- Receives the ferrule of an LC plug and holds it against a fixed fibre stub, in a single-fibre transceiver.
- Datum: the plane where ferrule and stub meet, on the fibre's axis; plus is toward the laser. Sizes in mm.
- Ferrule: 1.25 across, enters from the minus side.
- Split sleeve, 1.62 × 4.8, from −3.3 to 1.5: it must float, yet never come out with the plug.
- Stub: its steel collar, 2.0 across with 0.02 of interference, sits from 1.5 to 3.5.
- Housing: a cradle 2.95 across ahead of the datum, a groove 4.25 across from −0.1 to 1.0, and a rest 3.25 across behind it. The plug's spring pushes toward plus.
- A steel ring, bore 3.25, slides over the rear end for alignment, ±0.3 about 2.8 to 3.8, and is laser welded there.
- 0 to 70 °C; 200,000 a year.

Every diameter shares one axis, so the piece is turned from bar, with bores, neck and flange cut in one chucking. Stainless 304 takes the laser weld. It is far softer than the ceramic ferrule, but the sleeve does the guiding, and the ferrule only brushes the mouth on its way in.

The flange, 4.0 across and 1.0 long, rests on the rear wall of the housing's groove and carries the plug's push. The nozzle reaches 4.0 ahead of the datum, enough to contain the sleeve.

Inside, a 1.8 bore gives the 1.62 sleeve room to float and open. The first 0.6 narrows to 1.35: wide enough for the ferrule, too narrow for the sleeve, which is thus captive. At the other end the stub's collar shuts it in, with 0.1 of end play. Small chamfers at the mouth guide the ferrule.

The neck ends at 3.5. With the ring moved fully back they still overlap by 0.4 for the weld. The walls are 0.55 in the nozzle and 0.6 in the neck.

The part in FreeCAD (millimetres):

```python
"""Receptacle. Takes the LC ferrule; its flange lies in the housing's groove."""

import FreeCAD as App
import Part
from FreeCAD import Vector

NOZZLE_D, NOZZLE_L, FLANGE_D, FLANGE_L, NECK_D, NECK_END = 2.9, 4.0, 4.0, 1.0, 3.2, 3.5
MOUTH_D, MOUTH_L, ROOM_D, STUB_SEAT_D, STUB_SEAT_X, LEAD_IN = 1.35, 0.6, 1.8, 2.0, 1.5, 0.2

points = [
    # bore, from the mouth to the stub's seat
    (-NOZZLE_L, MOUTH_D / 2 + LEAD_IN),
    (LEAD_IN - NOZZLE_L, MOUTH_D / 2),
    (MOUTH_L - NOZZLE_L, MOUTH_D / 2),
    (MOUTH_L - NOZZLE_L, ROOM_D / 2),
    (STUB_SEAT_X, ROOM_D / 2),
    (STUB_SEAT_X, STUB_SEAT_D / 2),
    (NECK_END, STUB_SEAT_D / 2),
    # outside, from the neck back to the nozzle
    (NECK_END, NECK_D / 2),
    (FLANGE_L, NECK_D / 2),
    (FLANGE_L, FLANGE_D / 2),
    (0, FLANGE_D / 2),
    (0, NOZZLE_D / 2),
    (LEAD_IN - NOZZLE_L, NOZZLE_D / 2),
    (-NOZZLE_L, NOZZLE_D / 2 - LEAD_IN),
]
profile = Part.Face(Part.makePolygon([Vector(x, r, 0) for x, r in points + points[:1]]))
receptacle = profile.revolve(Vector(0, 0, 0), Vector(1, 0, 0), 360)

result = receptacle
Part.show(result)
```
